Two air cylinders lift the lid of our vacuum sealer, one on each side. Each hangs in a bracket that swivels on the lid, and this part is the journal it swivels on.

Everything is measured outward from the lid's side wall, which is flat aluminium, 12 mm thick. It encloses the vacuum, so it may not be pierced. The bracket's hub with its two plain bushes fills the space from 5.5 to 22.5 mm; the bushes have a 10 mm bore and 18 mm flanges. They run dry and want 0.2 mm of play at each end. The cylinder's axis lies at 46.5 mm, and the cylinder's nut, which is slid on past the journal's end, leaves room only up to 30 mm.

At 8 bar the cylinder pushes with 251 N, square to the journal. The bracket swivels about 22° each time the lid moves, a hundred times an hour. Make 240 a year.

The push acts well outboard of the journal, so bending decides the material. At the journal's root the lever is 46.5 − 5.3 = 41.2 mm, and 251 × 41.2 / 97 = 107 MPa, before the sharp corner adds to it. Stainless 420 yields at about 345 MPa even when annealed.

The stud is turned in one piece: a 42 mm flange, 5.3 thick, and a 9.96 mm journal that ends 22.7 mm from the wall. That leaves the bushes their 0.2 mm at both ends. An M6 thread, 10 mm deep in the end, takes a screw and washer that keep the bracket on; they stay inside the 30 mm limit.

Four countersunk M4 screws on a 29 mm circle hold the flange in blind threads, so the wall stays tight. The wide flange keeps their load small: the 11.7 N m at the wall puts about 170 N on each of the two most loaded screws.

The model, in FreeCAD:

```python
"""Pivot stud. A flanged journal on the lid's side, on which a cylinder's bracket swivels."""

from math import cos, radians, sin
import FreeCAD as App
import Part
from FreeCAD import Vector

Z = Vector(0, 0, 1)
G18, G14, G38 = 9.73, 13.16, 16.66  # ISO 228 G1/8, G1/4 and G3/8
PITCH = {3: 0.5, 4: 0.7, 5: 0.8, 6: 1, 8: 1.25, 10: 1.5, 12: 1, 20: 1.5, 22: 1.5, 30: 1.5, G18: 0.907, G14: 1.337, G38: 1.337}
CLEAR = {3: 3.4, 4: 4.5, 5: 5.5, 6: 6.6, 8: 9}  # ISO 273, medium
LID_W = 400
PIVOT_BUSH = (10, 12, 7, 18, 1)
END_PLAY, JOURNAL = 0.2, 9.96
CYL_X = 246.5
SWIVEL_IN = 25
HUB_L = 15
STUD_D = 42
STUD_PCD = 29
STUD_THREAD = 10
STUD_SINK = 9
STUD_L = CYL_X - SWIVEL_IN - LID_W / 2 + PIVOT_BUSH[4] + END_PLAY
STUD_FLANGE = STUD_L - HUB_L - 2 * (PIVOT_BUSH[4] + END_PLAY)
STUD_CHAMFER = 0.3


def ring_of(diameter, count=4, start=45):
    return [(diameter / 2 * cos(radians(start + 360 / count * k)), diameter / 2 * sin(radians(start + 360 / count * k))) for k in range(count)]


def turned(*points):
    """The outline (diameter, z), revolved about z."""
    outline = [Vector(d / 2, 0, z) for d, z in points]
    face = Part.Face(Part.makePolygon(outline + outline[:1]))
    return face.revolve(Vector(0, 0, 0), Z, 360)


def drilled(shape, point, d, depth):
    """A hole going down from the point."""
    return shape.cut(Part.makeCylinder(d / 2, depth, point - Z * depth))


def thread_core(d):
    return {G38: 15}.get(d, round(d - PITCH[d], 1))


def tapped(shape, point, d, depth):
    """Blind thread, with the core drilled on for the tap's lead."""
    shape = drilled(shape, point, d, depth)
    return drilled(shape, point, thread_core(d), depth + 1.5 * PITCH[d])


stud = turned(
    (0, 0),
    (STUD_D, 0),
    (STUD_D, STUD_FLANGE),
    (JOURNAL, STUD_FLANGE),
    (JOURNAL, STUD_L - STUD_CHAMFER),
    (JOURNAL - 2 * STUD_CHAMFER, STUD_L),
    (0, STUD_L),
)
stud = tapped(stud, Vector(0, 0, STUD_L), 6, STUD_THREAD)
for x, y in ring_of(STUD_PCD):
    stud = drilled(stud, Vector(x, y, STUD_FLANGE), CLEAR[4], STUD_FLANGE)
    # 90 degree countersink, as deep as its radius
    sink = Part.makeCone(0, STUD_SINK / 2, STUD_SINK / 2, Vector(x, y, STUD_FLANGE - STUD_SINK / 2))
    stud = stud.cut(sink)

result = stud
Part.show(result)
```
